- The lower leg bone of a 52 kg walking robot, from knee to ankle.
- Datum: the knee axis, mid-width. Sizes are x across, y to the rear, z up.
- Knee: a fixed, hardened 15 mm axle between thigh walls 78 mm apart; 130° of bend.
- Knee drive: a rod eye 15 mm wide and 24 mm across, on a 10 mm pin at y 13.7, z -45. Peak 6.8 kN.
- Ankle axis at z -375: a cross 36 mm wide, with 10 mm journals that reach 29.5 mm to each side.
- Two ankle drives hang on one 8 mm pin at y 30, z -112. Their ball sleeves fill x 15 to 33 on each side; 2.1 kN peak each. Their 44 mm barrels run down at x ±24, toward y 42 at the ankle.
- Covers: M3 screws from both sides at x ±15: y -10, z -88; y -3, z -226 and -292. A 6 mm peg enters the front at z -262.
- 100 a year.

The drive's 6.8 kN on a 47 mm arm puts 320 N m into the knee, so the frame is one piece of 7075, milled from a block. At 100 a year a forging die wouldn't pay.

The head is 76 mm wide, with a needle bush and a recessed thrust washer at each side. A 15.2 mm slot takes the rod's eye, and the pin's bore runs through both cheeks in line.

Below, the frame shrinks to a beam 30 mm wide and 25 mm deep, which passes ahead of the drive barrels. Side pockets leave a 10 mm web and 4 mm flanges. At the beam's top the moment is 320 × 241 / 375 = 206 N m. With a section modulus near 2,470 mm³ that is 83 MPa. The ankle drives together pull 4.2 kN on a line 25 mm behind the knee axis, and the ankle lies 7.5 mm behind the beam's middle: 4.2 × (25 × 241 / 375 + 7.5) = 99 N m, or 40 MPa, and their thrust on 410 mm² adds 10. That makes about 133 MPa; the yield is near 500.

At the ankle two ears, each 10 mm thick and 38 mm apart, hold needle bushes and leave 1 mm beside the cross. Pocket corners have 6.5 mm radii, so a 12 mm cutter can turn in them.

CAD program (CadQuery, mm):

```python
"""Shank frame."""

import math
import cadquery as cq

LEAD_IN = 0.5
LEG_EYE = 10  # bore of the rod end
CALF_EYE = 8
SHANK = 375
KNEE_CRANK = (47, -73)
CHEEK = 38
CLEVIS = 7.6
LUG = 16
NEEDLE = (15, 21, 12)
CUP_SEAT = 0.03
WASHER, END_PLAY, THRUST = 1.5, 0.3, 30
WASHER_SEAT = WASHER - 1 + END_PLAY / 2  # each link stands 1 clear of both walls of its fork
CALF_TOP = (24, 30, -112)
BALL_SLEEVE = 18
CALF_PIN_SEAT = CALF_EYE + 0.02  # a stock oversize reamer
CROSS_X = 18
ANKLE_NEEDLE = (10, 14, 10)


def polar(radius, degrees):
    return radius * math.cos(math.radians(degrees)), radius * math.sin(math.radians(degrees))


def symmetric(half):
    """A whole outline from its half at +x."""
    return [*half, *[(-p[0], *p[1:]) for p in reversed(half) if p[0]]]


def outline(corners):
    """A polygon; a third number rounds that corner."""
    sketch = cq.Sketch().polygon([c[:2] for c in corners + corners[:1]])
    for u, v, radius in (c for c in corners if len(c) > 2):
        sketch = sketch.reset().vertices(cq.selectors.NearestToPointSelector((u, v, 0))).fillet(radius)
    return sketch.reset()


def window(u0, u1, v0, v1, radius):
    return outline([(u0, v0, radius), (u1, v0, radius), (u1, v1, radius), (u0, v1, radius)])


def lobes(plane, circles):
    """The outline that runs anticlockwise round circles (u, v, radius); a negative radius is a hollow."""
    ways = [math.atan2(b[1] - a[1], b[0] - a[0]) - math.asin((b[2] - a[2]) / math.dist(a[:2], b[:2])) for a, b in zip(circles, circles[1:] + circles[:1])]
    touch = lambda c, way: (c[0] + c[2] * math.sin(way), c[1] - c[2] * math.cos(way))
    sketch = cq.Workplane(plane).moveTo(*touch(circles[-1], ways[-1]))
    for k, circle in enumerate(circles):
        sketch = sketch.lineTo(*touch(circle, ways[k - 1])).tangentArcPoint(touch(circle, ways[k]), relative=False)
    return sketch.close()


def post(point, d, length):
    """A cylinder along x from the point; a negative length runs toward -x."""
    return cq.Workplane("YZ", origin=point).circle(d / 2).extrude(length)


def lead_in(point, side, d):
    """The cone that breaks the edge of a bore in a face toward +x (side 1) or -x (side -1)."""
    return cq.Workplane(obj=cq.Solid.makeCone(d / 2 + LEAD_IN, d / 2 - LEAD_IN, 2 * LEAD_IN, cq.Vector(*point), cq.Vector(-side, 0, 0)))


BEAM = CALF_TOP[0] - BALL_SLEEVE / 2
SHIN_FIXINGS, CALF_FIXINGS = [(-10, -88)], [(-3, -226), (-3, -292)]
SHIN_PEG = (0, -20, -262)

pin, ear = polar(*KNEE_CRANK), CROSS_X + 1
knee_bore, ankle_bore = NEEDLE[1] - CUP_SEAT, ANKLE_NEEDLE[1] - CUP_SEAT
side_view = [(0, 0, 18), (-2, -40, 18), (-8, -290, 12), (0, -SHANK, 13), (45, -290, -40), (14, CALF_TOP[2] - 22, -9), (*CALF_TOP[1:], 9), (34, -80, -18), (*pin, 14)]
front_view = [(CHEEK, 30), (CHEEK, -18, 12), (BEAM, -76, 20), (BEAM, 62 - SHANK, 9), (ear + 10, 44 - SHANK, 9), (ear + 10, -SHANK - 20)]

shank = lobes("YZ", side_view).extrude(CHEEK, both=True)
shank = shank.intersect(cq.Workplane("XZ").placeSketch(outline(symmetric(front_view))).extrude(60, both=True))
for opening in (
    window(-CLEVIS, CLEVIS, -68, 40, 6.5),
    window(-24, 24, -20, 40, 8.5),
    window(-ear, ear, -SHANK - 40, 40 - SHANK, 8.5),
):
    shank = shank.cut(cq.Workplane("XZ").placeSketch(opening).extrude(60, both=True))

shank = (
    shank
    .cut(post((-CHEEK, 0, 0), knee_bore, 2 * CHEEK))
    # Reamed in line for the screw that pins a leg actuator's eye: its ground shoulder lies in both cheeks.
    .cut(post((-LUG, *pin), LEG_EYE, 2 * LUG))
    .cut(post((-BEAM, *CALF_TOP[1:]), CALF_PIN_SEAT, 2 * BEAM))
    .cut(post((-40, 0, -SHANK), ankle_bore, 80))
)

for side in (1, -1):
    # the recess that centres a thrust washer, and the lead-in of the bore under it
    shank = shank.cut(post((side * CHEEK, 0, 0), THRUST + 0.2, -side * WASHER_SEAT))
    shank = shank.cut(lead_in((side * (CHEEK - WASHER_SEAT), 0, 0), side, knee_bore))
    shank = shank.cut(post((side * LUG, *pin), 20, side * 30))  # for the clevis screw's head, and the socket on its nut
    shank = shank.cut(lead_in((side * (ear + 10), 0, -SHANK), side, ankle_bore))
    for z0, z1 in ((-216, -130), (-282, -236)):
        pocket = cq.Workplane("YZ", origin=(side * 5, 0, 0)).placeSketch(window(-16, 1, z0, z1, 6.5)).extrude(side * BEAM)
        shank = shank.cut(pocket)
    for place in SHIN_FIXINGS + CALF_FIXINGS:
        shank = shank.cut(post((side * BEAM, *place), 3, -side * 8))

shank = shank.cut(cq.Workplane("XZ", origin=SHIN_PEG).circle(6.3 / 2).extrude(-8))

result = shank
```
